Cables reach the moving bridge of a palletizer through a cable chain that lies beside the tower. One end of the chain travels with the bridge, and this bracket pulls it along.

Datum: the top face of the bridge's end plate, at its outer edge.

- The end plate has two M8 threads, 45 mm inboard of the edge and 30 mm apart along the travel.
- The chain's end plate is to rest 173 mm above the datum, centred 170 mm outboard. It is held by two M5 screws 40 mm apart across the travel, on a line 10 mm to the rear of the M8 threads' midpoint.
- Chain and cables weigh down with 50 N and drag with up to 100 N along the travel, back and forth all day.
- The chain is to be screwed on from above alone, without a spanner held below.

One is needed for each of 40 machines a year.

The chain's end sits higher and further out than the plate that drives it, so the bracket is a Z: a foot inboard, an upright at the plate's edge and an arm outward. One strip of S235, 60 mm wide and 5 thick, is laser-cut and bent twice with a 7 mm inside radius. That saves the welds of a built-up bracket.

The upright stands with its 60 mm width along the travel, so the drag meets its stiff side. It also twists the upright, with 3 x 100 N x 172 mm / 1,500 mm³ = 34 MPa. The weight bends the arm most beside the upright: 50 N x 172 mm / 250 mm³ = 34 MPa, low enough for constant reversals.

The foot has two 9 mm clearance holes for the M8 screws. The arm's two M5 holes are tapped into the 5 mm sheet, which gives six turns of thread, so nobody has to hold a nut underneath.

The part in build123d (millimetres):

```python
"""Bridge mast. Draws the moving end of the cable chain.

X counts from the machine's middle and Z from the floor, so the brief's datum lies at x = -1130, z = 2962.
Outboard is -X. Y counts from the M8 threads' midpoint, toward the rear.
"""

import math
from build123d import *

CLEAR = {3: 3.4, 5: 5.5, 6: 6.6, 8: 9, 10: 11, 12: 13.5, 16: 17.5, 20: 22}  # ISO 273 medium
PLATE = 12
HEIGHT = 2900
GUIDE_H = 40
PAD_T = 10
BRIDGE_Y = -430
SADDLE_Z = HEIGHT + PAD_T + GUIDE_H
SADDLE_X = (880, 1130)
BRIDGE_Z = SADDLE_Z + PLATE
MAST_T = 5
BRIDGE_MAST_Y = -20
BRIDGE_MAST_SCREWS = [(-1085, -15), (-1085, 15)]
TRACK_H = 50
TRACK_SCREWS = (-20, 20)
Y_TRACK, Y_TRACK_AT = (210, 420, 220, 100, 1770), (-1300, -640, 2740)
CUT = Mode.SUBTRACT


def prism(sketch, axis, a, b, mode=Mode.ADD):
    """Extrudes a sketch from a to b along an axis. Its coordinates are (y, z) for X, (x, z) for Y and (x, y) for Z."""
    a, b = sorted((a, b))
    plane = {"X": Plane.YZ.offset(a), "Y": Plane.XZ.offset(-b), "Z": Plane.XY.offset(a)}[axis]
    extrude(plane * sketch, b - a, dir=plane.z_dir, mode=mode)


def face(edges, *openings):
    return Sketch([Face(Wire(edges), [Wire(opening) for opening in openings])])


def pattern(sketch, spots):
    """Copies of a sketch that don't touch each other."""
    return Sketch([(spot if isinstance(spot, Location) else Pos(*spot)) * sketch.face() for spot in spots])


def circles(d, spots=((0, 0),)):
    with BuildSketch(mode=Mode.PRIVATE) as sketch:
        Circle(d / 2)
    return pattern(sketch.sketch, spots)


def outline(*corners):
    """A polygon; a corner's third number is its radius."""
    points, ends = [Vector(*c[:2]) for c in corners], []
    for k, corner in enumerate(corners):
        p, r = points[k], corner[2] if len(corner) > 2 else 0
        u, v = (points[k - 1] - p).normalized(), (points[(k + 1) % len(points)] - p).normalized()
        half = math.acos(max(-1, min(1, u.dot(v)))) / 2
        ends.append((p + u * (r / math.tan(half)), p + (u + v).normalized() * (r / math.sin(half) - r), p + v * (r / math.tan(half))) if r else (p,))
    arcs = [Edge.make_three_point_arc(*here) for here in ends if len(here) > 1]
    return face(arcs + [Edge.make_line(here[-1], there[0]) for here, there in zip(ends, ends[1:] + ends[:1]) if (there[0] - here[-1]).length > 1e-6])


def folded(t, r, *points):
    """The section of a sheet of thickness t, bent with the inside radius r. The sheet lies left of the points."""
    points = [Vector(*p) for p in points]
    ways = [(b - a).normalized() for a, b in zip(points, points[1:])]
    near, far = [], []
    for p, u, v in zip(points, ways[:1] + ways, ways + ways[-1:]):
        turn, q = u.cross(v).Z, p + Vector(-u.Y - v.Y, u.X + v.X) * (t / (1 + u.dot(v)))
        radii = (0, 0) if abs(turn) < 1e-6 else (r + t, r) if turn > 0 else (r, r + t)
        near.append((p.X, p.Y, radii[0]))
        far.append((q.X, q.Y, radii[1]))
    return outline(*near, *far[::-1])


def holes(d, axis, a, b, spots=((0, 0),)):
    prism(circles(d, spots), axis, a, b, CUT)


top, x = Y_TRACK_AT[2] + Y_TRACK[1] - TRACK_H / 2, -SADDLE_X[1]
with BuildPart() as part:
    prism(folded(MAST_T, 7, (Y_TRACK_AT[0] - 45, top - MAST_T), (x, top - MAST_T), (x, BRIDGE_Z), (x + 70, BRIDGE_Z)), "Y", -30, 30)
    holes(CLEAR[8], "Z", BRIDGE_Z, BRIDGE_Z + MAST_T, BRIDGE_MAST_SCREWS)
    holes(5, "Z", top - MAST_T, top, [(Y_TRACK_AT[0] + u, Y_TRACK_AT[1] + Y_TRACK[2] - 20 - BRIDGE_Y - BRIDGE_MAST_Y) for u in TRACK_SCREWS])

result = part.part
```
